When the holding brake of a rotary axis closes, its piston presses a pack of thin discs against a fixed face. That face is this part. Distances are from the end face of the motor's cooling jacket, on which it sits.

- The jacket's end supports it only from radius 85 to 94 mm, with twelve M4 threads on Ø178 starting at 15°. Two 4 mm dowels stand out of it on the same circle, at 90° and 240°.
- The surrounding bore is Ø190 and centres it.
- The first disc rubs on a band from radius 58 to 66 mm.
- A Ø100 hub turns inside.
- The motor's windings end 2 mm behind the jacket's end face.
- Up to 14.3 kN presses on the band; one disc face brings 100 N m.
- Keep it under 8 mm thick.
- Oiled, shielded from coolant. 200 a year.

The band hangs inward from its support, so stiffness sets the thickness. The pressed circle, radius 62, is 23 inside the jacket's edge. Taken as a plain cantilever, 14.3 kN × 23 / (2π × 85) is 616 N mm per mm, which bends a 6 thick ring to about 103 MPa. C45 bears that easily. For stiffness, the same cantilever carries 26.8 N per mm and sags 26.8 × 23³ / (3 × 210 000 × 6³ / 12), about 0.03 mm, at the pressed circle. The piston follows that, and the windings are 2 away. The band leans by about 0.015 across its width, which moves the pressure toward its outer edge, where the lever is shorter and the friction radius larger. So 6 it is.

- It is a plain turned ring, drilled, with the friction face ground flat; a wavy face would drag on a disc that has only a small gap.
- The bore is Ø112. That gives the band 2 to spare inside and clears the hub by 6.
- The outside is Ø189.9, an easy fit in the Ø190 bore.
- The dowels pass through 4.1 holes to reach the parts stacked on top, and the M4 screws through 4.5 holes, so one set of screws clamps the whole stack.

CAD program (build123d, mm):

```python
"""Rotary brake seat."""

import math
from dataclasses import dataclass
from build123d import *

PITCH = {3: 0.5, 4: 0.7, 5: 0.8, 6: 1, 8: 1.25, 10: 1.5, 12: 1.75}
TAP_DRILL = {3: 2.5, 4: 3.3, 5: 4.2, 6: 5, 8: 6.8, 10: 8.5, 12: 10.2}
CLEARANCE = {3: 3.4, 4: 4.5, 5: 5.5, 6: 6.6, 8: 9, 10: 11, 12: 13.5}
COUNTERBORE = {3: (6.5, 3.3), 4: (7.5, 4.3), 5: (9.5, 5.4), 6: (11, 6.5), 10: (18, 10.6)}
SINK = 2.24  # ISO 10642: head across, in diameters
G_EIGHTH, G_PITCH, G_DRILL = 9.73, 0.907, 8.8  # ISO 228 G1/8
DRILL_POINT = 140
FIT = 0.02  # off the radius of a spigot; coated and sliding ones lose more
BREAK, LEAD = 0.5, 1  # edge break, lead-in chamfer
UP = (0, 0, 1)


@dataclass(frozen=True)
class Holes:
    """Like holes in one face: their mouths, the way the face looks, and their sizes."""

    name: str
    at: tuple
    out: tuple
    d: float
    depth: float
    through: bool = False
    pitch: float = 0
    core: float = 0
    reamed: bool = False
    head: tuple = (0, 0)
    sink: float = 0

    @property
    def drilled(self):
        return self.depth if self.through else self.depth + (2 * self.pitch or 1.5 * self.reamed)

    @property
    def drill_d(self):
        return self.core or self.d - 0.2 * self.reamed

    def places(self, down=0.0):
        return [Plane(Vector(p) - Vector(self.out) * down, z_dir=self.out).location for p in self.at]


def tapped(name, m, at, out, depth, through=False):
    pitch, core = (G_PITCH, G_DRILL) if m == G_EIGHTH else (PITCH[m], TAP_DRILL[m])
    return Holes(name, tuple(at), out, m, depth, through, pitch, core)


def polar(r, angle, z=0.0):
    return (r * math.cos(math.radians(angle)), r * math.sin(math.radians(angle)), z)


@dataclass(frozen=True)
class Bolts:
    """A circle of screws: size, length, pitch circle, count and first angle."""

    name: str
    m: int
    length: float
    pcd: float
    count: int
    start: float = 0

    def at(self, z, on=Plane.XY):
        return tuple(tuple(on.from_local_coords(polar(self.pcd / 2, self.start + 360 * k / self.count, z))) for k in range(self.count))

    def clear(self, z, out, depth, sunk=False, sink=False):
        head = (COUNTERBORE[self.m][0], sunk) if sunk > 1 else COUNTERBORE[self.m] if sunk else (0, 0)
        return Holes(self.name, self.at(z), out, CLEARANCE[self.m], depth, True, head=head, sink=SINK * self.m * sink)

    def tapped(self, z, out, depth, through=False, on=Plane.XY):
        return tapped(self.name, self.m, self.at(z, on), out, depth, through)


FOIL_T = 0.5
RING_T = 0.8
DISC_PITCH = FOIL_T + RING_T
FOIL_FIT = 0.1
PISTON_L = 15
PISTON_GAP = 0.2
END_SPIGOT_L = 4
CYLINDER_L = PISTON_GAP + PISTON_L + END_SPIGOT_L
SPRING_D = 14
RIM_DOWEL = (4, 16)
RIM_DOWEL_ANGLES = (90, 240)
HEAD_SIZE = (16.5, 36, 10)
HEAD_R = 46.5
HEAD_SCREW_STEP = 18


@dataclass(frozen=True)
class Clamp:
    """The sizes of one clamp. Hub, band and rim are pairs of radii; the spokes are those of a disc and of a plate."""

    discs: int
    hub: tuple
    band: tuple
    rim: tuple
    spokes: tuple
    head_r: float
    flange_t: float
    hub_bolts: Bolts
    rim_bolts: Bolts
    springs: Bolts
    ways: tuple = ()  # holes along the axis, as (name, radius, angle, diameter)

    @property
    def pack_t(self):
        return self.discs * DISC_PITCH

    @property
    def back(self):
        """From the seat to the end plate's back."""
        return self.pack_t + CYLINDER_L + self.flange_t

    @property
    def cage_bolts(self):
        """They hold the springs between end plate and cylinder, while the clamp is off the table."""
        return Bolts("cage screws", 4, 12, self.rim_bolts.pcd, 3, 60)


ROTARY_CLAMP = Clamp(2, (24, 35.5), (58, 66), (84.5, 94), (10, 10), 84, 6, Bolts("disc screws", 5, 12, 60, 12), Bolts("cylinder screws", 4, 40, 178, 12, 15), Bolts("spring pockets", SPRING_D, 0, 110, 16))
ROTARY_JACKET_R = 94
POT_MOUTH_R = ROTARY_JACKET_R + 1
ROTARY_SEAT_T = 6
ROTARY_SEAT_BORE_R = 56


def chamfered(section):
    """The corners of a half section: (radius, z), or (radius, z, chamfer)."""
    points = []
    for before, here, after in zip([section[-1], *section], section, [*section[1:], section[0]]):
        corner = Vector(*here[:2])
        ends = [corner + (Vector(*p[:2]) - corner).normalized() * here[2] for p in (before, after)] if len(here) > 2 else [corner]
        points += [(p.X, p.Y) for p in ends]
    return points


def half_section(section):
    with BuildSketch(Plane.XZ) as sketch:
        with BuildLine():
            Polyline(*chamfered(section), close=True)
        make_face()
    return sketch.sketch


def hole_shape(h):
    r, core = h.d / 2, h.drill_d / 2
    mouth = [(h.head[0] / 2, 0), (h.head[0] / 2, -h.head[1]), (r, -h.head[1])] if h.head[0] else [(h.sink / 2, 0), (r, r - h.sink / 2)] if h.sink else [(r, 0)]
    pilot = [(core, -h.depth), (core, -h.drilled)] if h.drilled > h.depth else []
    point = 0 if h.through else core / math.tan(math.radians(DRILL_POINT / 2))
    with BuildPart() as hole:
        revolve(half_section([(0, 0), *mouth, (r, -h.depth), *pilot, (0, -h.drilled - point)]), Axis.Z)
    return hole.part


def drill(*groups):
    for holes in groups:
        shape = hole_shape(holes)
        with Locations(*holes.places()):
            add(shape, mode=Mode.SUBTRACT)


def turned(section, *holes):
    """A ring or shaft: its half section revolved, then drilled."""
    with BuildPart() as part:
        revolve(half_section(section), Axis.Z)
        drill(*holes)
    return part.part


def head_points(angle, z):
    return tuple(tuple(Vector(HEAD_R, side * HEAD_SCREW_STEP / 2, z).rotate(Axis.Z, angle)) for side in (1, -1))


def rim_dowels(clamp, z):
    return tuple(polar(clamp.rim_bolts.pcd / 2, angle, z) for angle in RIM_DOWEL_ANGLES)


def over_dowels(clamp, z, out, depth, through=False):
    """Holes that slip over a clamp's two dowels, with the same play as its plates."""
    return Holes("dowels", rim_dowels(clamp, z), out, RIM_DOWEL[0] + FOIL_FIT, depth, through, reamed=True)


ROTARY_SEAT = [(ROTARY_SEAT_BORE_R, 0, BREAK), (POT_MOUTH_R - 2.5 * FIT, 0, LEAD), (POT_MOUTH_R - 2.5 * FIT, ROTARY_SEAT_T, 0.3), (ROTARY_SEAT_BORE_R, ROTARY_SEAT_T, BREAK)]
ROTARY_SEAT_HOLES = [ROTARY_CLAMP.rim_bolts.clear(ROTARY_SEAT_T, UP, ROTARY_SEAT_T), over_dowels(ROTARY_CLAMP, ROTARY_SEAT_T, UP, ROTARY_SEAT_T, True)]
HEAD_HOLES = Holes("read head", head_points(0, HEAD_SIZE[2]), UP, CLEARANCE[3], HEAD_SIZE[2], True, head=(COUNTERBORE[3][0], 6.5))


def make_read_head():
    with BuildPart() as head:
        with BuildSketch():
            with Locations((HEAD_R, 0)):
                RectangleRounded(*HEAD_SIZE[:2], 1.5)
        extrude(amount=HEAD_SIZE[2])
        drill(HEAD_HOLES)
    return head.part


head = make_read_head()

result = turned(ROTARY_SEAT, *ROTARY_SEAT_HOLES)
```
